- Covers the infrared receiver of a cleaning robot. The remote's signal must pass; the board behind should not be seen.
- Fits a square opening in the white housing: 14.3 mm wide with 2.65 mm corner radii, measured at the underside of the collar round it. The opening narrows slightly outward.
- That underside is the datum. The collar is 17.6 mm square outside and flat.
- The housing's outer face lies 5.2 mm above the datum in the middle and falls toward -X at about 10°.
- Goes in from inside the housing. Splashes from outside must not get past it.
- Sees sunlight and household cleaner, and no load beyond a fingertip.
- One per robot, 60,000 a year.

Infrared has to pass and visible light should not, which points to polycarbonate in an infrared-passing black. It is moulded as a shallow cup and parts under its flange.

The cup is 14 mm square with 2.5 mm corners, so it enters the opening with 0.15 mm a side. Its top slopes at 10.3° with the housing and ends 0.2 mm below the surface, where it is less likely to be scratched. A flange 16.4 mm square and 1 mm thick lies against the collar; it gives a flat ledge about 1 mm wide for the adhesive that also seals the joint.

The inside is hollowed parallel to the top. That leaves an even 1.4 mm for the signal to cross, and no thick middle that would sink. The outer edge is rounded by only 0.2 mm, to keep the gap round it narrow.

The model, in CadQuery:

```python
"""Window."""

import math
import cadquery as cq

DRAFT = 0.7
SLOPE = 10.3
CAP_H = 5
CAP_WALL = 1.4
WINDOW = 14
WINDOW_R = 2.5


def tan(degrees):
    return math.tan(math.radians(degrees))


def drafted(face, root, tip, lean=DRAFT):
    """The outline, raised from root to tip with draft."""
    return cq.Workplane("XY", origin=(0, 0, root)).placeSketch(face).extrude(tip - root, taper=lean)


def square(side, radius):
    return cq.Sketch().rect(side, side).vertices().fillet(radius)


def sloped_cap(face, flange, hollow, slope):
    """A cup on a flange, whose top follows the shell's slope."""
    roof = cq.Workplane(cq.Plane((0, 0, CAP_H), (1, 0, -tan(slope)), (tan(slope), 0, 1)))
    above_roof = roof.rect(50, 50).extrude(20)
    above_room = roof.workplane(offset=-CAP_WALL).rect(50, 50).extrude(20)

    room = drafted(hollow, -1, 2 * CAP_H).cut(above_room)
    return (
        drafted(face, 0, 2 * CAP_H)
        .cut(above_roof)
        .faces(">Z")
        .edges()
        .fillet(0.5 if slope > 0 else 0.2)
        .union(cq.Workplane("XY").placeSketch(flange).extrude(-1))
        .cut(room)
    )


window = sloped_cap(*(square(WINDOW + 2 * more, WINDOW_R + more) for more in (0, 1.2, -CAP_WALL)), -SLOPE)

result = window
```
